Air for the thumb of a rehabilitation glove comes from one outlet and goes to two bellows chains. Please design the line between them, 20,000 a year.

In the glove's axes (x to the thumb side, y toward the palm, z toward the fingertips, mm):
- The outlet starts at (-3.0, 51.7, 24.3), pointing along (0.12, -0.28, 0.95). Its barb is 6 mm on a 5.4 mm shank, 8.5 mm long.
- The two inlets end at (36.6, 16.6, 97.0) and (51.8, 16.1, 83.9); the air enters both along (0.63, -0.22, 0.74). Their barbs are also 6 mm on 5.4 mm, 6.5 mm long.
- At each inlet a clip closes on the line. It suits a tube that is 7.9 mm across when pushed on.

Pressure runs from -60 to +100 kPa, with 150 kPa as proof. The line must give as the thumb moves, and it helps to carry the outlet's box.

A bought tee would add three more joints that can leak. A one-piece Y in silicone has only the three pushed-on ends, and is soft enough to follow the thumb.

It is moulded over three loose cores that meet at the fork. The bores widen at their ends, so the cores strip out that way. Only the fork's hollow is wider than the bores: its 5 mm ball belongs on the outer arm's core, and stretches that arm's 4.4 mm bore by 14% on its way out, which silicone allows. The fork is an 8 mm ball with a 5 mm hollow, set at (28.5, 24, 72.5), from where both arms curve gently to their inlets.

The stem is 7 mm across with a 4 mm bore, and widens to 7.9 and 4.5 mm at its end. The arms' ends are moulded at 7.5 mm with a 4.7 mm bore. Pushed on a 5.4 mm shank they swell to about 8 mm, close to the size that the clips suit. The barbs stretch the ends by 28 to 33%, which seals them.

The thinnest wall, 1.4 mm at the arms' ends, sees 0.15 x 2.35 / 1.4 = 0.25 MPa at proof pressure, which is little for silicone.

CAD program (build123d, mm):

```python
"""Thumb branch."""

import functools
import math
from collections import namedtuple
from build123d import *

FOLDS = 10
PITCH = 3.3
CURVE = 45
CURVE_RADIUS = FOLDS * PITCH / math.radians(CURVE)
NECK_LENGTH = 9.25
FLANGE = 1
STATION = 2 * NECK_LENGTH + FLANGE  # the rigid length between two bellows
HOSE_BARB_AT = 4
OUTLET_LENGTH = 8.5
AXIS_HEIGHT = 11.5  # the chain's centre line over the cloth
MANIFOLD_LENGTH = 17
OUTLETS = 5
OUTLET_PITCH = 10
MANIFOLD_PLACE = (-23.5, 57, 19.5, 7, 16, 9)  # x, y, z, heading, rise and roll
TUBE_D = 7
TUBE_BORE = 4
TUBE_END_D = 7.9
FORK_D, BRANCH_DS = 8, (TUBE_D, 7.4, 7.6)  # the thumb's Y: its stem, inner arm and outer arm
BRANCH_BORES, BRANCH_END_BORES = (TUBE_BORE, 4.2, 4.4), (4.5, 4.7, 4.7)  # as moulded: the ends stretch by a quarter to a third over their barbs
BRANCH_END_DS = (TUBE_END_D, 7.5, 7.5)  # as moulded: on their nipples the arms swell to the size of the tubes, whose clips they share
FORK = (28.5, 24, 72.5)
TUBE_WAYS = {  # the points that each tube passes between manifold and chain
    "little": ((-41, 53, 60), (-43.5, 53, 86), (-51, 48, 108.5)),
    "ring": ((-32, 49, 56.5), (-36.5, 44, 85)),
    "middle": ((-19.5, 45, 57.5), (-17.5, 36, 85.5)),
    "index": ((-7, 44, 53.5), (-1.5, 35, 76.5)),
    "thumb": ((4.5, 43, 46.5), (17, 33, 61)),
    "inner thumb": ((27.5, 20.5, 83.5),),
    "outer thumb": ((38, 20.5, 74),),
}
KNIT = 2
Fold = namedtuple("Fold", "x y way angle radius")  # a point of its middle line, the way across it, and how far it turns toward the skin
HAND_PLACE = (-13, 37, 124, 8, 30, 19)  # on the back of the hand, behind the middle finger's knuckle
FINGER_PITCH, FINGER_SPLAY, THUMB_PITCH = 21, 5, 20  # where the strips leave the wrap
KNUCKLES_AT, MIDDLE_AHEAD = (-21, -5), 4.5  # the middle finger stands ahead of its neighbours, so that its pocket's seams pass over theirs
LITTLE_SETBACK, LITTLE_SPLAY = 6, 2  # from the ring finger
THUMB_AT = (-33, -57, -27)  # x, y and heading
Digit = namedtuple("Digit", "bellows lift lead curl")
DIGITS = {  # angles: its cloth rises off the wrap, curves on to the first seat, and curves past the tip seat to suit the finger's length
    "index": Digit(3, 28, 13, 0),
    "middle": Digit(3, 28, 20, 9),
    "ring": Digit(3, 28, 13, 0),
    "little": Digit(2, 10, 23, 20),
    "thumb": Digit(2, 0, 22, 0),
}
CHAINS = {  # each chain's digit, and its offset to the left
    "index": ("index", 0),
    "middle": ("middle", 0),
    "ring": ("ring", 0),
    "little": ("little", 0),
    "inner thumb": ("thumb", THUMB_PITCH / 2),
    "outer thumb": ("thumb", -THUMB_PITCH / 2),
}
LIFT_RADIUS = 6


def placed(x, y, z, heading, rise, roll):
    """A frame whose x points up, turned to the right by heading, tipped toward -y by rise and rolled to the left."""
    return Pos(x, y, z) * Location(Plane((0, 0, 0), x_dir=(0, 0, 1), z_dir=(0, -1, 0))) * Rot(Z=-heading) * Rot(Y=-rise) * Rot(X=-roll)


def spot(frame, x=0, y=0, z=0):
    return (frame * Pos(x, y, z)).position


def way(frame, x=0, y=0, z=0):
    return spot(frame, x, y, z) - frame.position


def fold_width(fold, thickness):
    return math.radians(abs(fold.angle)) * (fold.radius + thickness / 2)


def fold_frame(fold):
    return Pos(fold.x, fold.y) * Rot(Z=fold.way)


def over(fold, thickness, share=1.0):
    """What a fold does to the flat cloth that lies beyond that share of its width."""
    width, centre = fold_width(fold, thickness), -fold.radius - thickness if fold.angle > 0 else fold.radius
    return fold_frame(fold) * Pos(-width / 2, 0, centre) * Rot(Y=fold.angle * share) * Pos(width / 2 - width * share, 0, -centre) * fold_frame(fold).inverse()


STATION_RADIUS = CURVE_RADIUS + STATION / 2 / math.tan(math.radians(CURVE) / 2)  # a chain's stations lie on this circle
KNIT_RADIUS = STATION_RADIUS - AXIS_HEIGHT  # and the knit's outer face on this one


def round_knit(angle):
    """From one place on the curved knit to the place that far ahead."""
    return Pos(Z=-KNIT_RADIUS) * Rot(Y=angle) * Pos(Z=KNIT_RADIUS)


def knit_length(angle):
    return math.radians(angle) * (KNIT_RADIUS - KNIT / 2)


def lift_folds(digit):
    """The fold at the start of a finger's strip, by which it rises off the wrap."""
    fold = Fold(0, 0, 0, -DIGITS[digit].lift, LIFT_RADIUS)
    return [fold._replace(x=fold_width(fold, KNIT) / 2)] if fold.angle else []


def seat_x(digit, k):
    """How far along the flat strip its k-th seat stands; k may be any number."""
    return sum(2 * fold.x + KNIT for fold in lift_folds(digit)) + knit_length(DIGITS[digit].lead + CURVE * k)


def curve_start(digit):
    return seat_x(digit, -DIGITS[digit].lead / CURVE)


def on_strip(digit, x):
    """The frame on a strip's outer face, that far along its curve from the wrap."""
    frame = Location()
    for fold in lift_folds(digit):
        frame *= over(fold, KNIT)
    return frame * Pos(X=curve_start(digit)) * round_knit((x - curve_start(digit)) / knit_length(1))


def knit_under(digit, k):
    """The frame on the knit's outer face, under a digit's k-th station."""
    return ROOTS[digit] * on_strip(digit, seat_x(digit, k))


HAND = placed(*HAND_PLACE)
ROOTS = {  # where each strip leaves the wrap
    digit: HAND * Pos(*KNUCKLES_AT, KNIT) * Pos(Y=side * FINGER_PITCH / 2) * Rot(Z=side * FINGER_SPLAY) * Pos(Y=side * FINGER_PITCH / 2)
    for digit, side in (("index", -1), ("middle", 0), ("ring", 1))
}
ROOTS["middle"] *= Pos(X=MIDDLE_AHEAD)
ROOTS["little"] = ROOTS["ring"] * Pos(-LITTLE_SETBACK, FINGER_PITCH) * Rot(Z=LITTLE_SPLAY)
ROOTS["thumb"] = HAND * Pos(*THUMB_AT[:2], KNIT) * Rot(Z=THUMB_AT[2])
STATIONS = {chain: [knit_under(digit, k) * Pos(0, offset, AXIS_HEIGHT) for k in range(DIGITS[digit].bellows + 1)] for chain, (digit, offset) in CHAINS.items()}
MANIFOLD = placed(*MANIFOLD_PLACE)
OUTLET_Y = [OUTLET_PITCH * ((OUTLETS - 1) / 2 - k) for k in range(OUTLETS)]  # little finger to thumb
OUTLET = {digit: MANIFOLD * Pos(MANIFOLD_LENGTH / 2, y) for digit, y in zip(("little", "ring", "middle", "index", "thumb"), OUTLET_Y)}


def hose(start, through, end, diameter, end_diameter, held=(True, True), past=0.0):
    """A round body from one frame through points to another; a held end, which goes on a barb, is straight and has a diameter of its own."""
    straight = [OUTLET_LENGTH if held[0] else 0, HOSE_BARB_AT + FLANGE if held[1] else 0]
    first, last = start * Pos(X=straight[0]), end * Pos(X=-straight[1])
    path = Edge.make_spline([first.position, *map(Vector, through), last.position], [way(first, x=1), way(last, x=1)])
    steps, side, sections = max(round(path.length / 4), 5), way(start, z=1), []
    for k in range(steps + 1):
        ahead = path % (k / steps)
        side = (side - ahead * side.dot(ahead)).normalized()
        swollen = k == 0 and held[0] or k == steps and held[1]
        sections.append(Face(Wire.make_circle((end_diameter if swollen else diameter) / 2, Plane(path @ (k / steps), side, ahead))))
    with BuildPart() as body:
        loft(sections)
        for section, length, frame, sign in zip((sections[0], sections[-1]), straight, (start, end), (-1, 1)):
            if length:
                extrude(section, length + past, dir=way(frame, x=sign))
    return body.part


def tube_end(digit):
    return STATIONS[digit][0] * Pos(X=-FLANGE / 2)


def branch_arms(diameters, end_diameters, past=0.0):
    """The stem and the two arms of the thumb's Y, which meet at the fork."""
    fork = lambda direction: Location(Plane(FORK, direction, Vector(direction).cross(Vector(1, 0, 0))))
    stem = TUBE_WAYS["thumb"]
    arms = [hose(OUTLET["thumb"], stem, fork(Vector(FORK) - Vector(stem[-1])), diameters[0], end_diameters[0], (True, False), past)]
    for digit, diameter, end_diameter in zip(("inner thumb", "outer thumb"), diameters[1:], end_diameters[1:]):
        arms.append(hose(fork(Vector(TUBE_WAYS[digit][0]) - Vector(FORK)), TUBE_WAYS[digit], tube_end(digit), diameter, end_diameter, (False, True), past))
    return arms


@functools.cache
def branch_skin():
    with BuildPart() as skin:
        with Locations(FORK):
            Sphere(FORK_D / 2)
        add(branch_arms(BRANCH_DS, BRANCH_END_DS))
    return skin.part


def branch_bores(past):
    """The ball at the fork, and the three bores, which run past the ends."""
    return [Pos(FORK) * Solid.make_sphere((FORK_D - TUBE_D + TUBE_BORE) / 2), *branch_arms(BRANCH_BORES, BRANCH_END_BORES, past)]


with BuildPart() as part:
    add(branch_skin())
    add(branch_bores(past=1), mode=Mode.SUBTRACT)

result = part.part
```
